The rear cover of a robot's spring cylinder has a 70 mm service opening, through which a jack pushes the rod out when its eye is pinned. This part closes the opening afterwards against dust and wash water. It sits on a flat gasket, 72 inside and 132 outside, over four M8 threads on a 110 circle. The head of the piston's M20 screw, 30 mm across, stands 4 mm above the gasket's outer face when the rod is at rest. The springs do not press on the part while the eye is pinned. The cylinder is brought to the robot with the part on and the eye still unpinned; the springs then hold the piston 5 mm farther back, against the cover round the opening. One goes on each of 1,000 robots a year.

Meant to carry no spring load, the cap needs only a flat sealing rim and room for the screw head.

It is turned from C45 and painted. The rim is 132 across, to match the gasket, and 6 mm thick, so that the four screws press the gasket evenly. Its holes are 9 mm.

The middle rises as a low dome, 17 mm high overall, with a recess 72 across and 11 deep beneath. The roof is 6 mm thick. While the eye is pinned, the M20 head reaches 4 mm into the recess and keeps 7 mm from the roof. Unpinned, it reaches 9 mm in and still keeps 2 mm, so the piston lands on the cover and the cap stays free of the springs. A recess 8 deep would be enough only for the pinned eye: unpinned, the head would strike the roof 1 mm before the piston landed, and the springs would press on the cap with 20 kN.

The dome is 88 across at its foot. An M8 head on the 110 circle begins at a radius of 48.5, so 4.5 mm remain between head and dome. The dome tapers to 80 at the top, and its edge is chamfered.

The part in FreeCAD (millimetres):

```python
"""Balancer cap."""

import math
import FreeCAD as App
import Part
from FreeCAD import Vector

CLEARANCE = {3: 3.4, 4: 4.5, 5: 5.5, 6: 6.6, 8: 9, 10: 11, 12: 13.5, 16: 17.5, 20: 22}


def polar(radius, angle, centre=(0, 0)):
    return centre[0] + radius * math.cos(math.radians(angle)), centre[1] + radius * math.sin(math.radians(angle))


def spaced(count, first=0):
    return [first + 360 * k / count for k in range(count)]


def circle_of(diameter, angles, centre=(0, 0)):
    return [polar(diameter / 2, angle, centre) for angle in angles]


def chamfered(profile):
    """A profile's corners (r, z); a third number chamfers that corner."""
    corners = []
    for before, (r, z, *size), after in zip([profile[-1], *profile], profile, [*profile[1:], profile[0]]):
        for other in (before, after) if size else ():
            run = math.hypot(other[0] - r, other[1] - z)
            corners.append((r + (other[0] - r) * size[0] / run, z + (other[1] - z) * size[0] / run))
        corners += [] if size else [(r, z)]
    return corners


def turned(profile):
    """Revolves a lathe profile, with chamfered corners, about z."""
    points = [Vector(r, 0, z) for r, z in chamfered(profile)]
    face = Part.Face(Part.makePolygon(points + points[:1]))
    return face.revolve(Vector(0, 0, 0), Vector(0, 0, 1), 360)


def clear(face, spots, screw, depth):
    """Cutters for through holes down from a face, 1 longer at each end."""
    return [Part.makeCylinder(CLEARANCE[screw] / 2, depth + 2, Vector(u, v, face - depth - 1)) for u, v in spots]


TAIL_CAP_SCREWS = circle_of(110, spaced(4, 45))
TAIL_CAP = [(36, 0, 1), (66, 0, 1), (66, 6, 1), (44, 6), (40, 17, 1), (0, 17), (0, 11), (36, 11)]  # with the eye unpinned, the piston's screw reaches 9 into the recess
TAIL_CAP_HOLES = clear(6, TAIL_CAP_SCREWS, 8, 6)

result = turned(TAIL_CAP).cut(TAIL_CAP_HOLES)
Part.show(result)
```
